- Heats a 3D printer's nozzle to 250 °C and lets a sensor read the temperature close to the melt.
- Measured from the block's underside, on the nozzle's axis.
- Nozzle: M6 x 1 from below, ending at 7.5 mm; its hexagon stays 0.3 mm clear of the block.
- Steel tube: M6 x 1 from above, tightened against the nozzle's end at 7.5; its thread reaches up to 12.
- Heater: a 40 W cartridge, 6 mm across and 16 long, which needs close contact all round and must be replaceable.
- Sensor: a glass bead, 2 mm across and 4.2 long, with two thin leads that must not be tugged.
- Room: a plastic air duct passes above, with an arch 19 mm wide and 15.2 mm high. The heat sink begins at 14.6.
- 150 a year.

Aluminium spreads the heat quickly and mills easily. The block is 16 mm wide, to pass under the 19 mm arch, 20 long and 11.5 high. That leaves 3.1 mm of air to the sink and 4 mm of thread for the steel tube. One M6 runs right through, so nozzle and tube seal against each other inside it.

The heater's bore is reamed across the full 16 mm width, 7.5 mm from the nozzle's axis, which leaves 1.5 mm of metal between bore and thread. A 1.5 mm slit and an M3 screw close the bore on the cartridge for contact, and open it for a change.

The bead lies in a 2.1 mm well in one side, near the nozzle's thread. Beside it a tapped M3 takes a screw and washer, which keep the bead in and clamp its leads. The block is anodised after machining.

The part in CadQuery (millimetres):

```python
"""Heater block. The nozzle's axis is z, and the underside lies on z = 0."""

import cadquery as cq

HOT_THREAD = 6
BLOCK_W = 16
BLOCK_L = 20
BLOCK_H = 11.5
BLOCK_NOSE = 4.5
HEATER_D = 6
HEATER_Y = 7.5
HEATER_Z = 4.3
SLIT = 1.5
CLAMP_Y = 12.9
CLAMP_HOLE = 3.2
SENSOR_WELL, SENSOR_TAP = (-2.2, 2.3, 2.1, 4.3), (-0.5, 5, 2.5, 4)  # y, z, diameter, depth
SENSOR_THREAD = 3.25

block = (
    cq.Workplane("XY")
    .box(BLOCK_W, BLOCK_L, BLOCK_H, centered=(True, True, False))
    .translate((0, BLOCK_L / 2 - BLOCK_NOSE, 0))
)
block = block.cut(cq.Workplane("XY").circle(HOT_THREAD / 2).extrude(BLOCK_H))

# reamed bore for the 6 mm cartridge, slit to clamp it
bore = cq.Workplane("YZ", origin=(0, HEATER_Y, HEATER_Z)).circle(HEATER_D / 2).extrude(BLOCK_W / 2, both=True)
slit = cq.Workplane("XY", origin=(0, HEATER_Y, HEATER_Z)).box(BLOCK_W, BLOCK_L, SLIT, centered=(True, False, True))
block = block.cut(bore).cut(slit)

# M3 clamp screw
clamp = cq.Workplane("XY", origin=(0, CLAMP_Y, 0))
block = block.cut(clamp.circle(3 / 2).extrude(BLOCK_H))
block = block.cut(clamp.circle(CLAMP_HOLE / 2).extrude(HEATER_Z))

# the thermistor's well, and the flat-bottomed M3 for its screw
y, z, d, deep = SENSOR_WELL
well = (
    cq.Workplane("XY", origin=(-BLOCK_W / 2, y, z))
    .polyline([(0, 0), (0, d / 2), (deep, d / 2), (deep + 0.3 * d, 0)])
    .close()
    .revolve(360, (0, 0, 0), (1, 0, 0))
)
block = block.cut(well)
y, z, d, deep = SENSOR_TAP
tap = cq.Workplane("YZ", origin=(-BLOCK_W / 2, y, z))
block = block.cut(tap.circle(3 / 2).extrude(SENSOR_THREAD))
block = block.cut(tap.circle(d / 2).extrude(deep))

result = block
```
